A mower's plastic drive wheel needs something between it and its steel shaft to carry the torque.

- The shaft is 12 mm in diameter with two flats 9 mm apart. The flats begin at a step, the datum, and run 18 mm outward.
- The wheel is polypropylene. Its web, 3.4 mm thick, lies at the outer end of the flats, and a nut clamps web and hub against the step.
- The wheel's boss round the hub is 30.5 mm in diameter at its narrow end and must keep at least 2 mm of wall.
- Peak torque is 9 N·m, in both directions, with frequent reversals.
- Keep the pressure on the polypropylene below 12 MPa.
- The hub goes into the wheel from its inner side, without force.
- Splashing water; 40,000 a year.

Pressed straight on polypropylene over the same length, the shaft's flats would load it with 6 × 9,000 / (7.9² × 14.6) = 59 MPa, five times the limit. The hub takes that in metal and hands it on over a larger shape.

I choose a hexagon 22 mm across flats and 14.6 mm long, which fills the space between step and web. With sides of 11.5 mm between the rounded corners, the pressure on the wheel peaks at 2 × 9,000 / (11.5² × 14.6) = 9.3 MPa. Its corners still leave more than 2 mm of boss.

At 40,000 a year the hexagon is die-cast in aluminium A380. The draft takes it from 22.3 to 22.0 mm, which also helps it into the wheel. A cast hole would need draft too, and would then touch the shaft at one end only. So the hole is broached to a straight 9.05 × 12.05 mm, 0.05 mm over the shaft, which keeps the play small when the drive reverses.

The model, in build123d:

```python
"""Wheel hub."""

import math
from build123d import *

def polar(radius, degrees, about=(0, 0)):
    return (about[0] + radius * math.cos(math.radians(degrees)), about[1] + radius * math.sin(math.radians(degrees)))


def rectangle(x0, x1, y0, y1, radius=0):
    return [(x0, y0, radius), (x1, y0, radius), (x1, y1, radius), (x0, y1, radius)]


DRAFT = math.tan(math.radians(1.5))
SHAFT_D = 12
FLATS_FROM = 41
FLATS_TO = 59
FLATS = 9
WHEEL_WALL = 3.4
HEX_FLATS, HEX_LENGTH, HUB_HOLE = 22, FLATS_TO - FLATS_FROM - WHEEL_WALL, (FLATS + 0.05, SHAFT_D + 0.05)


def outline(corners, grow=0, z=0):
    """A closed wire through corners (x, y, radius), grown outward by grow."""
    points = [Vector(c[0], c[1], z) for c in corners]
    turn = math.copysign(1, sum(a.cross(b).Z for a, b in zip(points, points[1:] + points[:1])))
    bends = []
    for i, corner in enumerate(corners):
        a, b = (points[i] - points[i - 1]).normalized(), (points[(i + 1) % len(points)] - points[i]).normalized()
        point = points[i] + Vector(a.Y + b.Y, -a.X - b.X) * (turn * grow / (1 + a.dot(b)))
        if len(corner) < 3 or not corner[2]:
            bends.append([point])
            continue
        radius = max(corner[2] + grow * turn * math.copysign(1, a.cross(b).Z), 0.4)
        half = math.acos(a.dot(b)) / 2
        reach = radius * math.tan(half)
        bends.append([point - a * reach, point + (b - a).normalized() * (radius / math.cos(half) - radius), point + b * reach])
    edges = []
    for bend, after in zip(bends, bends[1:] + bends[:1]):
        if len(bend) == 3:
            edges.append(Edge.make_three_point_arc(*bend))
        if (after[0] - bend[-1]).length > 1e-6:
            edges.append(Edge.make_line(bend[-1], after[0]))
    return Wire(edges)


def flank(a, b):
    """The ruled face between two edges: a plane or a cone where they allow it."""
    p, q, r, s = a @ 0, a @ 1, b @ 1, b @ 0
    if a.geom_type == GeomType.LINE and abs((q - p).cross(s - p).normalized().dot(r - p)) < 1e-8:
        return Face(Wire.make_polygon([p, q, r, s]))
    if a.geom_type == GeomType.CIRCLE:
        axis = (p - a.arc_center).cross(a % 0).normalized()
        if (b.arc_center - a.arc_center).cross(axis).length < 1e-7 and ((a % 0) - (b % 0)).length + ((a % 1) - (b % 1)).length < 1e-7:
            return Face.revolve(Edge.make_line(p, s), math.degrees(a.length / a.radius), Axis(a.arc_center, axis))
    return Face.make_surface_from_curves(a, b)


def lofted(wires):
    """A ruled loft through flat outlines that have the same edges."""
    rings = [list(wire.edges()) for wire in wires]
    return Solid(Shell([Face(wires[0]), Face(wires[-1]), *(flank(a, b) for low, high in zip(rings, rings[1:]) for a, b in zip(low, high))])).fix()


def stacked(corners, *levels):
    """A drafted body: the outline at each level (z, grow)."""
    return lofted([outline(corners, grow, z) for z, grow in levels])


def drafted(corners, z0, z1, grow=0, slope=DRAFT):
    """The outline at z0, narrowing toward z1."""
    return stacked(corners, (z0, grow), (z1, grow - slope * abs(z1 - z0)))


def hexagon(across):
    return [polar(across / math.sqrt(3), 60 * k) for k in range(6)]


stock = 0

across, along = (size / 2 for size in HUB_HOLE)
with BuildPart() as hub:
    add(drafted([(x, y, 1) for x, y in hexagon(HEX_FLATS + 0.28)], 0, HEX_LENGTH, 0, 0.0095))
    add(drafted(rectangle(-across, across, -along, along, 2 * stock), 0, HEX_LENGTH, -stock, stock / 15), mode=Mode.SUBTRACT)

result = hub.part
```
